Ten motor cables and an earth wire, 18.3 mm across when packed, rise through the middle of the robot's base joint. They twist by 170° either way. Round them spins the reducer's hollow input shaft, at up to 5,000 rpm. Design the liner that keeps the two apart.

Heights count from the reducer's output face, up being plus. The shoulder's plate lies on this face and is 9 mm thick. From below it has a 50 H7 seat, 4 mm deep, then a 46 mm hole through the rest. The output ring has a 44.1 mm bore and turns with the shoulder. The spinning shaft has a 36 mm bore, from −1 mm down to the lower face of its belt pulley at −67.5 mm.

The liner turns with the shoulder and must not work loose. It is fitted before the shoulder goes on. Yearly need: 800.

Cables slide and twist in this liner, so I want a slippery, insulating material: acetal, turned from thick tube. At 800 a year that needs no mould.

The bore is 29 mm, which leaves the 18.3 mm bundle room to twist. With a 2 mm wall the outside is 33 mm, 1.5 mm clear of the spinning shaft all round. The lower end stands 18 mm below the pulley, so cables bending away cannot touch it.

A collar holds the liner. At 50.08 mm it presses into the 50 mm seat. It is 3.9 mm high in a 4 mm recess, so the output ring, whose bore is only 44.1 mm, shuts it in without being held off the plate. If the press fit eases, the collar still cannot drop out.

Above the collar a 45.5 mm neck passes the 46 mm hole and ends 2 mm above the plate, so the cables never meet the metal edge. Both mouths are chamfered, the upper by 1.5 mm.

CAD program (build123d, mm):

```python
"""J1 cable tube. Its z = 0 is the top of the collar, 4 mm above the reducer's output face."""

import math
from collections import namedtuple
from build123d import *

DRAFT = 1
LEAD = 0.5
PRESS = 0.08
PITCH = {3: 0.5, 4: 0.7, 5: 0.8, 6: 1, 8: 1.25, 10: 1.5}
Reducer = namedtuple("Reducer", "size ratio rated peak od flange pcd screws screw body depth high out_d out_pcd out_screws out_screw grams")
J1_GEAR = Reducer(32, 100, 137, 333, 142, 11, 132, 12, 5, 115, 17.5, 36, 97, 72, 12, 5, (2340, 1040, 260))  # light hollow unit; its bearing takes 580 N m of tilt
TUBE_COLLAR = 4
TUBE_LEDGE = 2
J1_SEAT = 174
PLATE = 7.94
J1_RAIL_Z = 135
J1_MOTOR_Z = J1_RAIL_Z - PLATE
SHOULDER_Z = 167
J1_FLANGE = 9
J1_BORE = 50
J1_TUBE_BORE = 29
UP, DOWN = (Align.CENTER, Align.CENTER, Align.MIN), (Align.CENTER, Align.CENTER, Align.MAX)


def lift(places, high):
    return [p * Pos(0, 0, high) for p in places]


def lean(high, angle=DRAFT):
    return high * math.tan(math.radians(angle))


J1_OUT = J1_SEAT + J1_GEAR.high - SHOULDER_Z


def rounds(places, d, high, mode=Mode.ADD, taper=0):
    """Round bosses or pockets that stand on these places; a negative height hangs below them."""
    with Locations(*places):
        if taper:
            Cone(d / 2, d / 2 - lean(high, taper), high, align=UP, mode=mode)
        else:
            Cylinder(d / 2, abs(high), align=UP if high > 0 else DOWN, mode=mode)


def cut_holes(*patterns):
    for kind, places, d, depth in patterns:
        rounds(places, d, -depth, Mode.SUBTRACT)
        if kind == "tap":  # the drill goes on beyond the thread
            rounds(places, round(d - PITCH[d], 1), -depth - 2 * PITCH[d], Mode.SUBTRACT)
        if kind == "seat":
            with Locations(*lift(places, -LEAD)):
                Cone(d / 2, d / 2 + LEAD, LEAD, align=UP, mode=Mode.SUBTRACT)


def half_section(*points):
    """The section of a round piece through corners (diameter, z); a third number chamfers that corner."""
    with BuildSketch(Plane.XZ) as section:
        with BuildLine():
            Polyline(*[(p[0] / 2, p[1]) for p in points], close=True)
        make_face()
        for d, z, size in (p for p in points if len(p) > 2):
            chamfer(section.vertices().sort_by_distance((d / 2, z, 0))[0], size)
    return section.sketch


Turned = namedtuple("Turned", "outside bore holes")


def turn_part(piece):
    revolve(half_section(*piece.outside, *reversed(piece.bore)), Axis.Z)
    cut_holes(*piece.holes)


def tube(low, high, bore, wall, collar, press):
    """A liner for the cables in a hollow reducer: its collar is pressed in up to z = 0, and the reducer's output shuts it in."""
    tight, neck, under = collar + press, collar - 2 * TUBE_LEDGE - 0.5, 0.1 - TUBE_COLLAR
    return Turned([(bore + 2 * wall, low, 0.3), (bore + 2 * wall, under), (tight, under), (tight, 0, LEAD), (neck, 0), (neck, high, 0.3)], [(bore, low, 0.4 * wall), (bore, high, 1.5)], [])


J1_TUBE = tube(J1_MOTOR_Z - 3 - SHOULDER_Z - J1_OUT - TUBE_COLLAR, J1_FLANGE - TUBE_COLLAR + 2, J1_TUBE_BORE, 2, J1_BORE, PRESS)
piece = J1_TUBE

with BuildPart() as part:
    turn_part(piece)

result = part.part
```
